On the outer side of the robot's lower arm we need one carrier for the cable conduit, its cover and a gas control box. Positions are (along the arm from the shoulder axis, forward of its centre line), in mm.

- Arm: flat pads with M8 threads at (400, −56), (400, 20), (560, −56), (560, 20), (138, 22) and (229, 22).
- Two holders for a Ø53 conduit, at (325, −14) and (648, −14), the upper leaning 14° forward. Each has two M5 screws 42 mm apart along the conduit.
- Cover: M5 screws at (320, 56), (650, 56), (320, −118), (600, −118).
- Earth lead: M5 at (480, 26).
- Gas box, about 7 kg: its front wall stands at −215, with M6 nuts at 548 and 652 along, 33 mm inboard of the pads.

At the elbow's overtravel a horn sweeps past the upper rear corner; round that by at least 40 mm. The arm swings at 150°/s. 150 a year.

Everything here hangs on one flat face except the box, so a single laser-cut plate with one bend does the job. I use 6 mm S235, powder coated. The coat insulates, so a 15 mm circle round the earth lead's thread is masked from it. The M8 heads are drawn straight on the coat, though; one of them must get a toothed contact washer, which carries the earth on to the arm. An M5 thread gets 6 ÷ 0.8 = 7.5 turns in it, so holders, cover and earth lead need no nuts.

The main field is 402 × 194 mm, which takes the cover's feet on both sides. A 52 mm wide tongue runs down to the two lowest M8 screws. For the box, a 132 mm wide arm reaches back and turns inboard at −215, with an inside bend radius of 6 mm; its end lies flat on the box's wall. The upper rear corner is rounded by 44 mm for the horn, while the main field's other corners have 8 mm. At its full width the box's arm would fill the lower half of that rounding: its upper edge would lie at 666 along, and the rounding runs down to 644. That would miss the 40 mm asked for, and leave the horn practically no room there. So from the main field to 180 mm behind the centre line the arm's upper edge lies 22 mm lower, at 644, and the arm is 110 mm wide; the end with the M6 holes keeps its 132 mm.

The model, in CadQuery:

```python
"""Cable plate. It carries the conduit and its cover, and on an arm the gas box.
x points forward from the lower arm's centre line, y outward, and z along the arm from the shoulder axis; the arm's pads lie at y = 205."""

import math
import cadquery as cq

CLEARANCE = {3: 3.4, 4: 4.5, 5: 5.5, 6: 6.6, 8: 9, 10: 11, 12: 13.5, 16: 17.5, 20: 22}

ARM_OUTER = 205
ARM_SIDE = cq.Plane(origin=(0, ARM_OUTER, 0), xDir=(0, 0, 1), normal=(0, 1, 0))  # its axes: along the arm, and forward
CABLE_PLATE_T, TONGUE_X = 6, 22  # its tongue runs down to the hub
CABLE_PLATE_SCREWS = [*((z, x) for z in (400, 560) for x in (-56, 20)), (229, TONGUE_X), (138, TONGUE_X)]  # M8

HOLDER_SCREWS = ((-21, 0), (21, 0))  # M5

COVER_FRONT = 42
COVER_BACK = -104
COVER_SPAN = (290, 684)
COVER_FOOT = 22
ARM_HOLDERS = ((325, 0), (648, 14))  # along the arm, and lean
HORN_CORNER = 44
COVER_SCREWS = [(320, COVER_FRONT + 14), (650, COVER_FRONT + 14), (320, COVER_BACK - 14), (600, COVER_BACK - 14)]  # M5
BOX_FRONT = -215
BOX_NECK = -180  # as far back as this the box's arm is narrower, and leaves the corner's rounding to the horn
BOX_Y, BOX_Z = 172, 600
BOX_SCREWS = [(0, -52), (0, 52)]  # M6
ARM_EARTH_SCREW = (480, 26)  # M5
HOLDER_TAPS = [
    (z + a * math.cos(math.radians(lean)), -14 + a * math.sin(math.radians(lean)))
    for z, lean in ARM_HOLDERS
    for a, _ in HOLDER_SCREWS
]
CABLE_PLATE_TAPS = [*COVER_SCREWS, ARM_EARTH_SCREW, *HOLDER_TAPS]

t = CABLE_PLATE_T
length = COVER_SPAN[1] - COVER_SPAN[0] + 8
width = COVER_FRONT - COVER_BACK + 2 * COVER_FOOT + 4

sheet = (
    cq.Workplane(ARM_SIDE)
    .center(sum(COVER_SPAN) / 2, (COVER_FRONT + COVER_BACK) / 2)
    .rect(length, width)
    .extrude(t)
    .edges("|Y except (<X and >Z)")
    .fillet(8)
    .edges("<X and >Z")
    .fillet(HORN_CORNER)
)

tongue = cq.Workplane(ARM_SIDE).center(205, TONGUE_X).rect(210, 52).extrude(t).edges("|Y").fillet(8)

low, high = BOX_Z - 66, sum(COVER_SPAN) / 2 + length / 2 - HORN_CORNER  # of the arm's neck, which ends where the rounding begins
neck = (
    cq.Workplane(ARM_SIDE)
    .polyline([(low, COVER_BACK), (high, COVER_BACK), (high, BOX_NECK), (low, BOX_NECK)])
    .close()
    .extrude(t)
)

bend = t  # inside radius
inner, outer = ARM_OUTER, ARM_OUTER + t
bend_x, bend_y = BOX_FRONT + t + bend, inner - bend
flange = (
    cq.Workplane("XY", origin=(0, 0, BOX_Z))
    .moveTo(BOX_NECK, outer)
    .lineTo(bend_x, outer)
    .tangentArcPoint((BOX_FRONT, bend_y), relative=False)
    .lineTo(BOX_FRONT, 152)
    .lineTo(BOX_FRONT + t, 152)
    .lineTo(BOX_FRONT + t, bend_y)
    .tangentArcPoint((bend_x, inner), relative=False)
    .lineTo(BOX_NECK, inner)
    .close()
    .extrude(66, both=True)
)

sheet = sheet.union(tongue).union(neck).union(flange)

plate_holes = cq.Workplane(ARM_SIDE).pushPoints(CABLE_PLATE_SCREWS).circle(CLEARANCE[8] / 2).extrude(t)
box_holes = (
    cq.Workplane("YZ", origin=(BOX_FRONT, BOX_Y, BOX_Z))
    .pushPoints(BOX_SCREWS)
    .circle(CLEARANCE[6] / 2)
    .extrude(t)
)
taps = cq.Workplane(ARM_SIDE).pushPoints(CABLE_PLATE_TAPS).circle(5 / 2).extrude(t)

result = sheet.cut(plate_holes).cut(box_holes).cut(taps)
```
